The electronics of a model crawler ride beside its frame, on a shelf that also carries a side guard.

All positions in mm: x behind the front axle, y right of the middle, z above ground.

- Frame: outer face at y = 39, flat from z = 76.4 to 85.6; M3 screws at z = 81, x = 124, 165 and 189.
- Speed controller: 32 x 36, 42 g, centred on (138, 63), stuck down with tape.
- Receiver box: 32 x 38, centred on (173, 63), with M3 screws from below at (161.5, 48.5) and (184.5, 77.5).
- Side guard: stands on the plane z = 78, with M3 screws from below at (116, 76) and (197, 76).
- If the truck comes down on the guard, 36 N pushes up at y = 100.
- Keep everything above z = 70.
- Mud, splashes, stones from below.
- 5,000 are needed each year.

The guard's load sets the shape: 36 N acts 61 mm outside the frame and levers the shelf upward.

A flat floor, 2 mm thick and 101 mm long, sees 36 x 58.5 / 67 = 31 MPa at its root, which PA6-GF30 carries. Two triangular ribs at the ends, 7 mm high at the frame, stiffen it without taking room from controller or box.

A 2.5 mm flange stands up against the frame's flat face and takes the three screws. Between the screws and the top of that flat there are only 4.6 mm, so the load pulls each screw with about 36 x 61 / 4.6 / 3 = 160 N. That is why all three frame screws are used.

Moulding gives floor, flange, ribs and holes in one piece, and nylon doesn't rust where stones strike it. The floor's top lies at z = 78, so guard, box and controller share one plane. The front outer corner is cut back.

Upright ribs 7 mm high would drag in the mould, so each side leans 0.5 degrees, which leaves the ribs 1.9 mm thick at their highest point. The floor's outer edges lean with them. Glass-filled nylon cracks first at a sharp inside corner, so flange and ribs meet the floor in a 0.5 mm round. Along the flange that round is cleared at the frame screws, whose 5.7 mm heads come within 0.15 mm of the floor: for about 3 mm at each screw the corner stays nearly sharp.

CAD program (CadQuery, mm):

```python
"""Floor plate right."""

import cadquery as cq

DRAFT = 0.5
CLEAR = 3.2
RIB_R, HEAD_ROOM = 0.5, 5.9  # the round at the foot of flange and ribs, and what is cleared of it for a screw's head
WHEELBASE = 313
RAIL_Y = 39
RAIL_T = 1.2
RAIL_LOW = 81
SKID_SCREW_X = 165
FLOOR_BOTTOM, FLOOR_TOP, FLANGE_T = 76, 78, 2.5
SLIDER_ARMS = (116, 197)
SLIDER_SCREW_Y = 76
BOX_AT = (173, 63)
BOX_POST = (11.5, 14.5)
LOWER_FRAME_X = 124
LOWER_X = {"front": LOWER_FRAME_X, "rear": WHEELBASE - LOWER_FRAME_X}

screws = [(x, RAIL_LOW) for x in (*LOWER_X.values(), SKID_SCREW_X)]
plan = [(106, RAIL_Y), (207, RAIL_Y), (207, 85), (110, 85), (106, 70)]
inner = RAIL_Y + FLANGE_T
middle = (106 + 207) / 2

# the ribs' slope
slope = (
    cq.Workplane("YZ", origin=(100, 0, 0))
    .polyline([(33, 77.5), (75, 77.5), (33, 86.5)])
    .close()
    .extrude(113)
)
ribs = (
    cq.Workplane("XY", origin=(middle, (RAIL_Y + 68) / 2, FLOOR_TOP))
    .rarray(99, 1, 2, 1)
    .rect(2, 68 - RAIL_Y)
    .extrude(87 - FLOOR_TOP, taper=DRAFT)
    .intersect(slope)
)
flange = (
    cq.Workplane("XY", origin=(middle, RAIL_Y + FLANGE_T / 2, FLOOR_TOP))
    .rect(101, FLANGE_T)
    .extrude(87 - FLOOR_TOP, taper=DRAFT)
)

# wider than the plan until the rounds are made
plate = (
    cq.Workplane("XY", origin=(middle, 60, FLOOR_BOTTOM))
    .rect(113, 60)
    .extrude(FLOOR_TOP - FLOOR_BOTTOM)
    .union(flange.union(ribs))
)
plate = plate.edges(
    cq.selectors.BoxSelector((105, 38, FLOOR_TOP - 0.01), (208, 69, FLOOR_TOP + 0.01))
).fillet(RIB_R)

outline = cq.Sketch().polygon([*plan, plan[0]]).vertices(">Y").fillet(3).reset()
plate = plate.intersect(
    cq.Workplane("XY", origin=(0, 0, FLOOR_BOTTOM))
    .placeSketch(outline)
    .extrude(90 - FLOOR_BOTTOM, taper=DRAFT)
)

head_room = (
    cq.Workplane("XZ", origin=(0, inner + 1, 0))
    .pushPoints(screws)
    .circle(HEAD_ROOM / 2)
    .extrude(1)
)
screw_holes = (
    cq.Workplane("XZ", origin=(0, inner, 0))
    .pushPoints(screws)
    .circle(CLEAR / 2)
    .extrude(FLANGE_T + RAIL_T)
)

BOX_POSTS = [(side * BOX_POST[0], side * BOX_POST[1]) for side in (-1, 1)]

floor_holes = (
    cq.Workplane("XY", origin=(0, 0, FLOOR_BOTTOM))
    .pushPoints(
        [(x, SLIDER_SCREW_Y) for x in SLIDER_ARMS]
        + [(BOX_AT[0] + x, BOX_AT[1] + y) for x, y in BOX_POSTS]
    )
    .circle(CLEAR / 2)
    .extrude(FLOOR_TOP - FLOOR_BOTTOM)
)

result = plate.cut(head_room).cut(screw_holes).cut(floor_holes)
```
